- Joins a slide finger and a thumb lever so that they swing together through 52 degrees in a bracket.
- Datum: the swing axis, with z = 0 at the finger's underside, 0.2 mm above a plate. The finger reaches out 36 mm and must not tilt onto the plate.
- Finger: 1.2 mm thick, 2.6 mm square hole, countersunk 4 mm x 90 degrees from below.
- Bracket: 6 mm bore from z = 1.25 to 7, then 3.5 mm bore to 9.3.
- Lever: 1.2 mm thick, underside at z = 9.35, 2.6 mm square hole in line with the finger's. An M2 nut, 3 mm high, sits on it.
- A coil spring surrounds the pivot from z = 2.5 to 6.85, 3.7 mm inside when wound. Its 0.7 mm leg drops into the finger at x = 2.5, y = 0.7, measured square to the flats.
- Loads: 45 N mm from lever to finger in use, and 420 N mm when the lever is forced shut (30 N at 14 mm), as the finger's heel is the stop there; up to 140 N sideways at the lever when forced open.
- 1,500 a year; wiped with ethanol.

Tilt decides the layout. In the 3.5 mm bore alone, 2.3 mm long, 0.03 mm of play would let the fingertip drop 0.03/2.3 x 36 = 0.47 mm, onto the plate. So a 5.97 mm collar runs in the wide bore as a second journal. Over the full 8.05 mm the drop is 0.13 mm.

The collar also seats the finger. Below it a 2.57 mm square tail is riveted into the countersink, flush, because only 0.2 mm is free underneath. That asks for a ductile brass, C260, turned and then milled square. A 3 mm round notch in the collar lets the spring's leg through.

The 3.47 mm shaft clears the wound spring. At the top a second square carries the lever; 140 N over 2.57 x 2.57 mm is 21 MPa. Forcing the lever shut is harder on both squares: 420/(0.208 x 2.57^3) = 119 MPa in torsion. Half-hard C260 yields at about 200 MPa in shear and can still be riveted; annealed bar would twist, so the bar must be half-hard. This square is 1 mm high, less than the lever's thickness, so the nut clamps the lever and not the pivot. A 1.5 mm undercut gives the M2 thread its run-out. Nickel plating covers the brass.

The model, in FreeCAD:

```python
"""Pivot."""

import FreeCAD as App
import Part
from FreeCAD import Vector

PLAY = 0.03  # running fits
LEAD_IN = 0.3
M2 = 2
FINGER_T = 1.2
END_PLAY = 0.05
PIVOT_L = 13.7
PIVOT_D, SQUARE = 3.5, 2.6
BRACKET_H = 9.3
LEVER_Z = BRACKET_H + END_PLAY
RIVET_D, TENON_L, STUD_RELIEF = 4, 1, (1.5, 1)
POCKET_D = 6
LAND_L, NOTCH_D, NOTCH_AT = 1.2, 3, (3.1, 1.2)  # the pivot's second journal, below the spring


def turned(steps, ends=(0, 0)):
    """A round piece along z from (diameter, from, to) steps, with chamfered ends."""
    points = [Vector(d / 2, 0, z) for d, *zs in steps for z in zs]
    bottom, top = ends
    if bottom:
        corner = points.pop(0)
        points = [corner - Vector(bottom, 0, 0), corner + Vector(0, 0, bottom)] + points
    if top:
        corner = points.pop()
        points += [corner - Vector(0, 0, top), corner - Vector(top, 0, 0)]
    start, end = Vector(0, 0, steps[0][1]), Vector(0, 0, steps[-1][2])
    profile = Part.Face(Part.makePolygon([start] + points + [end, start]))
    return profile.revolve(Vector(0, 0, 0), Vector(0, 0, 1), 360)


def pivot_blank(tail=0):
    """The pivot, squared at both ends, before its tail is riveted into the finger."""
    shoulder = LEVER_Z + TENON_L
    relief_d, relief_l = STUD_RELIEF
    pivot = turned([(PIVOT_D - PLAY, -tail, FINGER_T), (POCKET_D - PLAY, FINGER_T, FINGER_T + LAND_L),
                    (PIVOT_D - PLAY, FINGER_T + LAND_L, shoulder), (relief_d, shoulder, shoulder + relief_l),
                    (M2, shoulder + relief_l, PIVOT_L)], (0, LEAD_IN))
    # the spring's leg passes here
    pivot = pivot.cut(Part.makeCylinder(NOTCH_D / 2, PIVOT_L + tail, Vector(*NOTCH_AT, -tail)))
    for z in (FINGER_T - PIVOT_D, LEVER_Z):
        flat = Part.makeBox(PIVOT_D, PIVOT_D, PIVOT_D, Vector((SQUARE - PLAY) / 2, -PIVOT_D / 2, z))
        for angle in (0, 90, 180, 270):
            pivot = pivot.cut(flat.rotated(Vector(0, 0, 0), Vector(0, 0, 1), angle))
    return pivot


rivet = Part.makeCone(RIVET_D / 2, 0, RIVET_D / 2)
result = pivot_blank().fuse(rivet).removeSplitter()
Part.show(result)
```
